A robot's main switch has to sit below the surface of its rear wall, where passing trolleys can't catch it, yet a hand must still turn it. Design the housing that sinks it. Depths are from the wall's inner face, at the centre of its opening.

- Wall: 1.2 mm steel with a 58 mm round hole, and M3 studs 10 mm long at 38 mm above and below the centre.
- Switch: body 40 x 36 x 20, with an M22 x 1 neck 10 mm long in front. Its nut is 25 across flats and 4 thick. The handle is 6 x 19 and ends 23 mm in front of the body.
- Turning the handle mustn't turn the body.
- The battery's tray begins 50 mm behind the wall, and a window's edge is 39 mm to one side.
- Indoors, -15 to 45 °C. 300 a year.

The shape is a deep cup in front and a rectangular pocket behind. For 300 a year a mould hardly pays, so I print it in PA12 powder, which needs no tool and no supports.

The cup is 58 mm across, like the hole, and 24 mm deep with 2.5 mm walls. The switch bears on the back of the floor, 26.5 mm in. Its handle then ends 4.7 mm below the wall's outer face, with about 19 mm of finger room at its ends. The body reaches 46.5 mm, short of the tray.

The floor has a 22.5 mm hole; floor and nut together use 6.5 mm of the 10 mm neck. Behind it a rim 4.5 mm high encloses the body with 0.3 mm of play on each side, so the torque goes into the rim and not into the nut's friction.

Two lugs, 3 mm thick, take the studs. They lie above and below, away from the window.

CAD program (CadQuery, mm):

```python
"""Switch cup. Sinks the main switch into the rear wall; the pocket behind its floor keeps the switch from turning."""

import cadquery as cq

CUP_D = 58
CUP_DEPTH = 24
CUP_WALL = 2.5
CUP_STUDS = [(0, -38), (0, 38)]
SWITCH_BODY, SWITCH_PLAY, SWITCH_POCKET = (40, 36, 20), 0.3, 4.5  # the main switch lies in a pocket behind its cup
STOP_D = 22

back = CUP_DEPTH + CUP_WALL
long, wide = (size + 2 * SWITCH_PLAY for size in SWITCH_BODY[:2])

pocket = (
    cq.Workplane("XY", origin=(0, 0, back))
    .rect(long + 2 * CUP_WALL, wide + 2 * CUP_WALL)
    .extrude(SWITCH_POCKET)
    .edges("|Z")
    .fillet(CUP_WALL)
    .cut(cq.Workplane("XY", origin=(0, 0, back)).rect(long, wide).extrude(SWITCH_POCKET))
)
top = back + SWITCH_POCKET
pocket = (
    pocket.faces(">Z")
    .edges(
        cq.selectors.BoxSelector(
            (-long / 2 - 0.1, -wide / 2 - 0.1, top - 0.1),
            (long / 2 + 0.1, wide / 2 + 0.1, top + 0.1),
        )
    )
    .chamfer(0.5)
)

part = (
    cq.Workplane("XY")
    .slot2D(2 * CUP_STUDS[1][1] + 12, 14, 90)
    .extrude(CUP_WALL + 0.5)
    .union(cq.Workplane("XY").circle(CUP_D / 2 + CUP_WALL).extrude(back))
    .union(pocket)
    .cut(cq.Workplane("XY").circle(CUP_D / 2).extrude(CUP_DEPTH))
    .cut(cq.Workplane("XY").circle(STOP_D / 2 + 0.25).extrude(top))
    .cut(cq.Workplane("XY").pushPoints(CUP_STUDS).circle(1.8).extrude(back))
)

result = part
```
